- Floor and cable shelf of a 1U patch panel, and the earth path for all screens. 50,000 a year, dry rooms.
- Datum: middle of the panel's bottom front edge; x sideways, y back, z up, mm. Room: y = 120, x = ±225, nothing below z = 0.
- Front plate: ledges at z = 1.5 with 3.2 holes at (±70.65, 12), (±210.5, 22), (±210.5, 48); M3 studs from its back (y = 1.5) at x = ±212.7, z = 34.5; wings inside at x = ±219.5, to y = 72.
- Three boards, centred at x = 0, ±141.3, end at y = 58, underside z = 13.5. Each stands on six 4.2 standoffs at x = 0, ±51, y = 27 and 51.
- Per bank, cables lie at z = 13.5 from x = -67.5, pitch 17, and need tying. M3 clamp screws at x = -59, -25, 9, 43, y = 69 reach 8.5 below them.
- Cover: M3 screws at x = -78.65, 62.65, y = 83. The tray guides it: inside of its sides x = ±219.8, of its top z = 40.2.
- M6 earth bolt: (216, 99).
- Cables: 50 N at y = 101.

Every clamp and standoff must touch bare metal, so the tray is 1.2 mm galvanised steel, left unpainted. It is blanked in a die and folded.

The floor lies on the ledges. Just behind the boards, at y = 59, it rises to a shelf with its top at 13.5 mm. The clamp screws then end 5 mm above the panel's underside.

Cheeks that reach up to z = 39 run back to y = 55. Their front tabs bolt to the studs through slots with 1 mm of upright travel, which takes up folding error.

Plain 1.2 mm sheet gives an M3 screw little more than two threads. Collars drawn 1.1 mm downward give 2.3 mm, over four threads.

The rear edge is cut into 24 fingers, 9 mm wide with 13.5 mm heads that keep a cable tie from slipping off. They end at y = 109. A lug beside them takes the earth bolt.

At the riser, 50 N x 41 mm / (432 x 1.2² / 6) gives 20 MPa.

The model, in CadQuery:

```python
"""Tray."""

import math

import cadquery as cq

PANEL_T = 1.5
BANK_PITCH, PORT_PITCH = 141.3, 17.0  # three banks of eight
RELIEF_W = 1.5
BODY_X = 221.0
FOLD_X = 216.0
RIVET_HOLE = 3.2
RIVET_X = 210.5
RIVET_YS = (22.0, 48.0)
SILL_RIVET_Y = 12.0  # two more tie the tray's floor to the bottom flange
STUD_X = 212.7
STUD_Z = 34.5
SHEET_T, SHEET_R, EDGE_R = 1.2, 1.2, 1.0
SHELF_Z, SHELF_Y, DEPTH = 13.5, 72.5, 109.0
TRAY_X, TRAY_FRONT, CHEEK_REAR, CHEEK_Z, RISER_Y = 219.2, 2.6, 55.0, 39.0, 59.0
TIE_X, TIE_Y, TIE_Z, ADJUST = 209.7, 4.5, 19.0, 1.0  # front tabs of the cheeks; travel in slotted holes
FINGER_Y, FINGER_W, FINGER_HEAD_W, FINGER_HEAD_L = 101.0, 9.0, 13.5, 3.0  # tie fingers
EARTH_X, EARTH_Y, EARTH_HOLE, LUG_W, LUG_Y = 216.0, 99.0, 6.4, 13.0, 105.5  # M6 earth bolt
M3 = 3.0
M3_CLEAR = 3.4
COLLAR_H = 1.1
STANDOFF_D = 4.2
FOOT_SCREW_Y = 83.0
CLAMP_Y = 69.0
CABLE_X = -8.0  # each cable lies this far to the side of its port
BOARD_SCREWS = [(i * 3 * PORT_PITCH, y) for i in (-1, 0, 1) for y in (27.0, 51.0)]
BANK_XS = [i * BANK_PITCH for i in (-1, 0, 1)]
JACK_XS = [(i - 3.5) * PORT_PITCH for i in range(8)]
PORT_XS = [bank + x for bank in BANK_XS for x in JACK_XS]
CABLE_XS = [x + CABLE_X for x in PORT_XS]
CLAMP_XS = [x + PORT_PITCH / 2 for x in CABLE_XS[::2]]
FOOT_XS = [CABLE_X + side * BANK_PITCH / 2 for side in (-1, 1)]
STANDOFFS = [(bank + x, y) for bank in BANK_XS for x, y in BOARD_SCREWS]
RIVETS = [(side * x, y) for side in (-1, 1) for x, y in [(BANK_PITCH / 2, SILL_RIVET_Y), *[(RIVET_X, y) for y in RIVET_YS]]]
STUD_XS = [-STUD_X, STUD_X]
CHEEK = [(TRAY_FRONT, TIE_Z - RELIEF_W), (TIE_Y, TIE_Z - RELIEF_W), (TIE_Y, CHEEK_Z), (CHEEK_REAR, CHEEK_Z, 3 * EDGE_R)]
FINGER = [(FINGER_W / 2, FINGER_Y, EDGE_R), (FINGER_W / 2, DEPTH - FINGER_HEAD_L, EDGE_R),
          (FINGER_HEAD_W / 2, DEPTH - FINGER_HEAD_L, EDGE_R), (FINGER_HEAD_W / 2, DEPTH, EDGE_R)]
SHELF_SIDE = [(BODY_X, SHELF_Y, EDGE_R), (FOLD_X, SHELF_Y, EDGE_R)]
LUG = [(EARTH_X - LUG_W / 2, FINGER_Y, EDGE_R), (EARTH_X - LUG_W / 2, LUG_Y, 2 * EDGE_R), (EARTH_X + LUG_W / 2, LUG_Y, 3 * EDGE_R)]


def mirrored(half):
    """The same corners on the other side of u = 0, in the opposite order."""
    return [(-u, *rest) for u, *rest in reversed(half)]


def shelf_edge():
    """Rear edge of the shelf from left to right: 24 tie fingers and the earth lug."""
    fingers = [(x + u, v, r) for x in CABLE_XS for u, v, r in mirrored(FINGER)[::-1] + FINGER[::-1]]
    return mirrored(SHELF_SIDE) + [(-BODY_X, FINGER_Y, 3 * EDGE_R)] + fingers + LUG + SHELF_SIDE


def outline(corners):
    """Sketch of a polygon with rounded corners."""
    points = [c[:2] for c in corners]
    sketch = cq.Sketch().polygon([*points, points[0]])
    for radius in {c[2] for c in corners if len(c) > 2}:
        spots = [c[:2] for c in corners if c[2:] == (radius,)]
        sketch = (
            sketch.vertices()
            .filter(lambda v: any(math.dist(v.toTuple()[:2], s) < 1e-6 for s in spots))
            .fillet(radius)
            .reset()
        )
    return sketch


bend_r = SHEET_R + SHEET_T  # outside radius of the folds
floor_top, shelf_under = PANEL_T + SHEET_T, SHELF_Z - SHEET_T
collars = [(x, CLAMP_Y) for x in CLAMP_XS] + [(x, FOOT_SCREW_Y) for x in FOOT_XS]

# floor, riser and the start of the shelf
floor = (
    cq.Workplane("YZ", origin=(-FOLD_X, 0, 0))
    .placeSketch(outline([
        (TRAY_FRONT, PANEL_T), (RISER_Y + SHEET_T, PANEL_T, bend_r),
        (RISER_Y + SHEET_T, shelf_under, SHEET_R), (CLAMP_Y, shelf_under),
        (CLAMP_Y, SHELF_Z), (RISER_Y, SHELF_Z, bend_r),
        (RISER_Y, floor_top, SHEET_R), (TRAY_FRONT, floor_top),
    ]))
    .extrude(2 * FOLD_X)
)
shelf = (
    cq.Workplane("XY", origin=(0, 0, SHELF_Z))
    .placeSketch(
        outline([(-FOLD_X, CLAMP_Y), *shelf_edge(), (FOLD_X, CLAMP_Y)])
        .push([(EARTH_X, EARTH_Y)])
        .circle(EARTH_HOLE / 2, mode="s")
        .reset()
    )
    .extrude(-SHEET_T)
)
fold = (
    cq.Workplane("XZ", origin=(0, CHEEK_REAR, 0))
    .placeSketch(outline([
        (FOLD_X, PANEL_T), (TRAY_X, PANEL_T, bend_r), (TRAY_X, SHELF_Z),
        (TRAY_X - SHEET_T, SHELF_Z), (TRAY_X - SHEET_T, floor_top, SHEET_R), (FOLD_X, floor_top),
    ]))
    .extrude(CHEEK_REAR - TRAY_FRONT)
)
# cheek: it carries the tray and guides the cover
cheek = (
    cq.Workplane("YZ", origin=(TRAY_X, 0, 0))
    .placeSketch(outline([(TRAY_FRONT, SHELF_Z), *CHEEK, (CHEEK_REAR, SHELF_Z)]))
    .extrude(-SHEET_T)
)
# tab that is bolted to the face
tab = (
    cq.Workplane("XY", origin=(0, 0, TIE_Z))
    .placeSketch(outline([
        (TRAY_X, TIE_Y), (TRAY_X, PANEL_T, bend_r), (TIE_X, PANEL_T),
        (TIE_X, floor_top), (TRAY_X - SHEET_T, floor_top, SHEET_R), (TRAY_X - SHEET_T, TIE_Y),
    ]))
    .extrude(CHEEK_Z - TIE_Z)
)
side = fold.union(cheek).union(tab)

slots = (
    cq.Workplane("XZ", origin=(0, TIE_Y, 0))
    .pushPoints([(x, STUD_Z) for x in STUD_XS])
    .slot2D(ADJUST + M3_CLEAR, M3_CLEAR, 90)
    .extrude(TIE_Y)
)
collar_rings = (
    cq.Workplane("XY", origin=(0, 0, shelf_under))
    .pushPoints(collars)
    .circle((M3 + SHEET_T) / 2)
    .extrude(-COLLAR_H)
)
holes = (
    cq.Workplane("XY")
    .pushPoints(collars)
    .circle(M3 / 2)
    .pushPoints(STANDOFFS)
    .circle(STANDOFF_D / 2)
    .pushPoints(RIVETS)
    .circle(RIVET_HOLE / 2)
    .extrude(SHELF_Z)
)

result = (
    floor.union(shelf)
    .union(side)
    .union(side.mirror("YZ"))
    .cut(slots)
    .union(collar_rings)
    .cut(holes)
)
```
